The roof cage of our survey vehicle carries antennas, cameras and the sheave of a sampling line. This stay props one of its tubular hoops near the roof.

It stands on a level aluminium foot plate, 5 mm thick and 44 mm wide. The datum is where its axis meets the plate's top; a bolt head, 13 mm across, is centred 37 mm from there, toward the vehicle's end.

The upper joint is on the axis of the hoop, a 28 mm tube with a 2 mm wall: 103 mm inboard of the datum, 265 mm toward the vehicle's middle and 430 mm up. From there the hoop falls toward the vehicle's end at 24 degrees, veering 6 degrees outboard.

A snagged line puts about 0.4 kN along the stay. Cables will be tied to it. Outdoors, wet. We need twenty a year.

The stay is 516 mm long between its two points and leans by 33 degrees in a direction square to nothing. A round tube can be cut for that without regard to faces. I take 25 x 2 mm 6061-T6. It is a little slimmer than the 28 mm hoop, so the saddle wraps round it fully, and the equal walls weld evenly.

The load hardly tests it. 400 N on 145 mm² is under 3 MPa, and the tube would buckle at about 25 kN. What remains is enough stiffness for handling and tied cables.

The foot is mitred level to sit flat on the plate. Its slanted outline reaches about 15 mm from the axis, so the bolt head stays free for a key. The head is coped to 28.3 mm, along the hoop's own slope, which leaves a narrow gap for the weld. The stay is painted with the finished cage.

The model, in FreeCAD:

```python
"""Right roof stay. The origin is the datum at its foot; z runs up the stay's own axis, which leans 33 degrees from upright on the vehicle."""

from math import radians, tan
import FreeCAD as App
import Part
from FreeCAD import Vector

SEAM_GAP = 0.3
TOP_D, TOP_X, TOP_Y, TOP_Z = 48, 481, 965, 912
HOOP_D = 28
STAY_D = 25
CAGE_WALL = 2
CAGE_LEAN = 13.5
FOOT = (124, 44, 5)
FOOT_SPREAD = 37
MID_FOOT_Y = 580
KNEE, EAVE = (775, 1150), (258, 1380)
KNEE_STAY_OFF = 36
ROOF_STAY_OFF = 22
CAGE_COPE = 7
FOOT_Z = TOP_Z + TOP_D / 2 + FOOT[2]


def round_tube(d, wall, z, length):
    outer = Part.makeCylinder(d / 2, length, Vector(0, 0, z))
    return outer.cut(Part.makeCylinder(d / 2 - wall, length, Vector(0, 0, z)))


def along(a, b):
    """The place of a tube that runs from a to b: z along it, x in the upright plane through it."""
    way = (b - a).normalize()
    x_dir = way.cross(Vector(0, 0, 1)).cross(way).normalize()
    return App.Placement(a, App.Rotation(x_dir, way.cross(x_dir), way, "ZXY"))


def notch(shape, place, at, way, d):
    """The saddle where a tube at that place meets another, of diameter d."""
    local = place.inverse()
    return shape.cut(Part.makeCylinder(d / 2, 300, local.multVec(at - way * 150), local.Rotation.multVec(way)))


def level_foot(shape, place):
    down = place.inverse().Rotation.multVec(Vector(0, 0, -1))
    return shape.cut(Part.makeCylinder(4 * STAY_D, 4 * STAY_D, Vector(0, 0, 0), down))


def on_cage(y, z):
    return Vector(TOP_X - (z - FOOT_Z) * tan(radians(CAGE_LEAN)), y, z)


def hoop_corners(end):
    """Foot, knee and eave of a hoop toward that end, and the eave at the other."""
    return [on_cage(end * y, z) for y, z in ((TOP_Y, FOOT_Z), KNEE, EAVE, (-EAVE[0], EAVE[1]))]


def stay_line(end, k):
    """A stay's place, the point where it meets the hoop below corner k, and the way the hoop runs there."""
    below, corner = hoop_corners(end)[k - 1:k + 1]
    way = (below - corner).normalize()
    head = corner + way * (KNEE_STAY_OFF, ROOF_STAY_OFF)[k - 1]
    return along(on_cage(end * (MID_FOOT_Y + (FOOT_SPREAD, -FOOT_SPREAD)[k - 1]), FOOT_Z), head), head, way


end = 1
k = 2

place, head, way = stay_line(end, k)
stay = round_tube(STAY_D, CAGE_WALL, -STAY_D, (head - place.Base).Length + STAY_D - CAGE_COPE)
stay = level_foot(stay, place)
stay = notch(stay, place, head, way, HOOP_D + SEAM_GAP)

result = stay
Part.show(result)
```
